The last joint of a glue-spraying robot is hollow, so that the tool's hoses come out of the middle of its flange. Between the wrist's rear wall and that flange they cross a gear case filled with semi-fluid grease. A tube must carry them through and keep the grease out.

Positions along the joint's axis, from the wall's outer face toward the tool:

- 0 to 11 mm: hole in the wall, bored to suit; the tube is fixed here.
- 64.5 to 125 mm: gear and drive shaft round the tube, 19 mm bore, up to 3,750 rpm.
- 127 to 131 mm: plastic bush in the flange; 131 to 134 mm: rubber lip seal. Both turn round the tube at up to 75 rpm.
- 135 mm: floor of the flange's recess, which the tube may not pass.
- Behind the wall, a rubber edge guard 3 mm deep is pushed over the tube's end.

Inside go three 6 mm hoses, a 4 mm cable and a 3 mm earth lead. Yearly need: 300.

This tube is also the running surface of a seal, and that picks the material. A lip rubbing on soft aluminium would wear a groove and let grease through, so we use drawn 304 stainless, polished after sawing and deburring. Rubbing is slow, π × 18 × 1.25 = 71 mm/s, so no hardening is planned; seal life is to be tested.

The outside is 18 mm, which leaves 0.5 mm all round in the spinning 19 mm bore. A 1 mm wall keeps a 16 mm bore. The five lines total 104 mm² and fill 52 % of it; a thicker wall would crowd them.

The length is 140.5 mm. It starts 6 mm behind the wall, which gives the edge guard its 3 mm of grip. It ends at 134.5 mm, 0.5 mm beyond the seal and 0.5 mm short of the recess floor. Glue in the wall's hole fixes the tube and closes the case there.

A tool end cut square would nick the seal's lip when the flange is pushed on, which lets grease through. So that end has a lead-in on its outside, 1.5 mm long and 0.6 mm deep. It narrows the end to 16.8 mm, which enters the lip, and leaves 0.4 mm of wall. It is turned before the polishing, which smooths its edges too. The lead-in starts at 133 mm; the lip sits on the seal's grease side, near 131.5 mm, and still runs on the full 18 mm.

CAD program (CadQuery, mm):

```python
"""J6 guide tube. z = 0 is its end behind the wall, 6 mm before the brief's zero; z runs toward the tool."""

import cadquery as cq

J6_TUBE = (18, 1, 140.5)
LEAD_IN = (1.5, 0.6)  # length and depth, outside at the tool end, for the seal's lip; its edges are polished smooth


def guide_tube(outside, wall, length, lead_in):
    """Keeps the cables off a spinning hollow shaft."""
    r, (long, deep) = outside / 2, lead_in
    return (
        cq.Workplane("XZ")
        .polyline([(r - wall, 0), (r, 0), (r, length - long), (r - deep, length), (r - wall, length)])
        .close()
        .revolve(360, (0, 0, 0), (0, 1, 0))
    )


result = guide_tube(*J6_TUBE, LEAD_IN)
```
